A wooden grip turns freely at the end of a noodle machine's crank arm. This pin carries the grip and stays in the arm for life.

- Arm: cast iron, 10 mm thick at the eye, with a plain 8 mm hole through it.
- Grip: 71 mm long, with a 10.5 mm bore right through. Its outer end is 15 mm across and must be kept from sliding off. Allow 1 to 2 mm of end play.
- Behind the arm there is room for 5 mm.
- Load: a hand pushes with up to 150 N in a jam, at the middle of the grip, 37 mm from the arm's face.
- No edge may catch the palm.
- Dry kitchen use, wiped with an oily cloth.
- Make 20,000 a year, cheaply.

A shouldered pin with a head is a rivet, and at this volume it pays to make it as one. It is cold headed from C10C wire, with almost no waste, and blackened.

The body is 10 mm across, 0.5 mm under the grip's bore, and 72.5 mm long, which leaves 1.5 mm of end play. The head is 12.5 mm across and 2.5 mm thick. It holds the grip on, stays inside its 15 mm end and has a chamfered rim. It takes only 3.9 mm of wire length, an easy upset.

An 8 mm tenon passes through the arm, and its end is riveted over to an 11 mm head 2 mm thick. The 10 mm body forms the shoulder on the other face. The tenon at the shoulder is the weakest section: 150 N x 37 mm on 8 mm gives about 110 MPa, which the steel bears.

The model, in CadQuery:

```python
"""Spindle. Its tenon is riveted over behind the crank's eye."""

import cadquery as cq

BREAK = 0.5
ARM_T = 10
SPINDLE_D, SPINDLE_L, SPINDLE_HEAD, TENON_D, RIVET_HEAD = 10, 72.5, (12.5, 2.5), 8, (11, 2)


def spindle_blank(tenon_l):
    return (
        cq.Workplane("XY")
        .circle(TENON_D / 2)
        .extrude(-tenon_l)
        .faces(">Z")
        .workplane()
        .circle(SPINDLE_D / 2)
        .extrude(SPINDLE_L)
        .faces(">Z")
        .workplane()
        .circle(SPINDLE_HEAD[0] / 2)
        .extrude(SPINDLE_HEAD[1])
        .faces(">Z")
        .edges()
        .chamfer(BREAK)
    )


rivet_head = cq.Solid.makeCone(
    TENON_D / 2, RIVET_HEAD[0] / 2, RIVET_HEAD[1], pnt=cq.Vector(0, 0, -ARM_T - RIVET_HEAD[1])
)

result = spindle_blank(ARM_T).union(cq.Workplane(obj=rivet_head))
```
